- Before a hole is drilled, two steel bars at the front of the feed beam are pushed against the rock to steady it. This is the renewable point of such a bar.
- Bar: 54 mm across, with a flat end. In it, a 25 mm socket, 52 mm deep.
- A 16 mm cross hole passes through the socket's bottom, from 41 to 57 mm behind the bar's end, for a drift that knocks out a worn point.
- Thrust: up to 19.6 kN, all on one point if the face is uneven.
- It must bite into rough rock and not slide.
- Changed underground with a hammer. New machines take 60 a year.

The point wears and the bar should not, so it is a separate piece, turned from 42CrMo4 bar and pressed in without thread or screw.

The shank is 45 mm long. It ends 4 mm inside the cross hole, so a tapered drift gets behind it, but can push it forward only by those 4 mm.

With a press fit all along the shank, that wouldn't get a worn point out: 41 mm would still grip, and with 0.04 mm of interference (about 130 MPa, friction 0.12) they would take about 50 kN to move. So the shank is 24.9 mm and slides in the 25 mm socket, all but the 3 mm next to the shoulder, which are 25.04 mm. These hold the point with just under 4 kN, go in with a hammer, led by a taper of 0.5 mm, and are clear of the socket before the drift has gone its 4 mm.

Thrust doesn't go through the shank. A shoulder 53 mm across, its edge chamfered by 1 mm, sits on the bar's end: 19,600 N on about 1,550 mm² is 13 MPa. It is 1 mm smaller than the bar, so no rim stands out to catch on rock.

A 15 mm cylinder follows, then a 70 mm cone down to a flat of 8 mm. The flat presses with 19,600 / 50 = 390 MPa, enough to bite, where a sharp point would break off. The cone leaves plenty of steel to wear.

The part in OpenSCAD (millimetres):

```openscad
// Spike tip.

$fn = 96;

PRESS = 0.08;
SPIKE_D = 53.975;
TIP_LONG = 85;
SHANK = 25;
// Only a band next to the shoulder is a press fit, so that the drift's short push frees it: its length, the taper that leads it in, and the play of the rest
GRIP = 3;
GRIP_LEAD = 0.5;
SHANK_PLAY = 0.1;

SHANK_LONG = 45;
SHOULDER = 15;
POINT_D = 8;
EDGE = 1;

module spike_tip() {
    shank_r = (SHANK - SHANK_PLAY) / 2;
    grip_r = (SHANK + PRESS / 2) / 2;
    spike_r = (SPIKE_D - 1) / 2;

    // The half section of a turned piece, from the bottom up. Outer corners are chamfered.
    rotate_extrude()
        polygon([
            [0, -SHANK_LONG],
            [shank_r - EDGE, -SHANK_LONG],
            [shank_r, -SHANK_LONG + EDGE],
            [shank_r, -GRIP - GRIP_LEAD],
            [grip_r, -GRIP],
            [grip_r, 0],
            [spike_r - EDGE, 0],
            [spike_r, EDGE],
            [spike_r, SHOULDER],
            [POINT_D / 2, TIP_LONG],
            [0, TIP_LONG]
        ]);
}

spike_tip();
```
